Two of these run along the low shelf of a tea cart, one at each long edge. They keep cups from sliding off and tie the front and rear legs together. 240 a year.

Datum: mid-length, at the shelf's edge and underside.
- Leg faces stand at ±298 along the rail. The legs' outer faces are 16 mm outboard of the shelf's edge, and the rail should stay inside them.
- The shelf is 15 mm thick. Its edge has a tongue 7 thick and 6 long, level with the top face and 526 long, centred.
- A bracket 12 mm thick is glued below the last 127 mm at the rear, its middle 6 mm outboard.
- A bar that carries the wheels crosses underneath, 202 mm ahead of the middle, and pushes up.
- The front leg presses down on the rail's end with 116 N at worst, when the handle end of the loaded cart is lifted.
- Visible, indoors, wiped daily.

The front leg presses 96 mm ahead of the wheel bar, so the rail bends under 116 N × 96 mm = 11.1 Nm. I make it of mahogany, 12 mm thick and 21 high, with the grain lengthwise. At the grooved section that is about 16 MPa even if the shelf gives no help, well within what mahogany bears.

The rail stands 6 mm above the shelf as a lip for the cups, with its top edges rounded to 3 mm. A 2 mm step runs along the outer face.

The shelf's tongue enters a groove 7.2 mm wide and 6.5 deep, which leaves 5.5 mm of wood outside it. One 6 mm dowel joins each end to its leg, in a hole 19 mm deep. The groove stops 4 mm short of these holes; run right through, it would break into them. It is routed, so its ends are round.

The part in FreeCAD (millimetres):

```python
"""Shelf rail."""

import FreeCAD as App
import Part
from FreeCAD import Vector

BOARD = 15  # mahogany-faced plywood
FIT, GLUE = 0.2, 0.1  # play of tongues, and of round tenons and dowels
LEG = 30
LEG_X = 313
BAY_X = LEG_X - LEG / 2
TONGUE = 7
TONGUE_L = 6
NOTCH = 0.5  # room at a board's edge, in a notch, groove or rebate
RAIL_T = 12
RAIL_H = 21
RAIL_GROOVE = 550
LIP, LIP_R, LIP_Z = 10, 3, 17
DOWEL, DOWEL_L, DOWEL_IN = 6, 30, 12


def end_bores(*places):
    """Dowel holes at (y, z) in both ends of what spans between the front and rear legs."""
    return [
        Part.makeCylinder(
            (DOWEL + GLUE) / 2,
            DOWEL_L - DOWEL_IN + 1,
            Vector(-side * BAY_X, y, z),
            Vector(side, 0, 0),
        )
        for y, z in places
        for side in (1, -1)
    ]


def lipped(thickness, bottom):
    """Section of a lower rail, with the shelf's lip on top."""
    points = [(0, bottom), (thickness, bottom), (thickness, LIP_Z), (LIP, LIP_Z), (LIP, RAIL_H), (0, RAIL_H)]
    return Part.Face(Part.makePolygon([Vector(0, y, z) for y, z in points + points[:1]]))


RAIL_BORES = end_bores((RAIL_T / 2, BOARD / 2))

groove_r = (TONGUE + FIT) / 2
groove_x = RAIL_GROOVE / 2 - groove_r
groove_z = BOARD - TONGUE / 2
p1 = Vector(-groove_x, 0, groove_z - groove_r)
p2 = Vector(groove_x, 0, groove_z - groove_r)
p3 = Vector(groove_x, 0, groove_z + groove_r)
p4 = Vector(-groove_x, 0, groove_z + groove_r)
outline = Part.Wire([
    Part.LineSegment(p1, p2).toShape(),
    Part.Arc(p2, Vector(RAIL_GROOVE / 2, 0, groove_z), p3).toShape(),
    Part.LineSegment(p3, p4).toShape(),
    Part.Arc(p4, Vector(-RAIL_GROOVE / 2, 0, groove_z), p1).toShape(),
])
groove = Part.Face(outline).extrude(Vector(0, TONGUE_L + NOTCH, 0))

rail = lipped(RAIL_T, 0).extrude(Vector(2 * BAY_X, 0, 0))
rail.translate(Vector(-BAY_X, 0, 0))
lip_edges = [
    e for e in rail.Edges
    if e.BoundBox.XLength > BAY_X and e.BoundBox.ZMin > (LIP_Z + RAIL_H) / 2
]
result = rail.makeFillet(LIP_R, lip_edges).cut([groove] + RAIL_BORES)
Part.show(result)
```
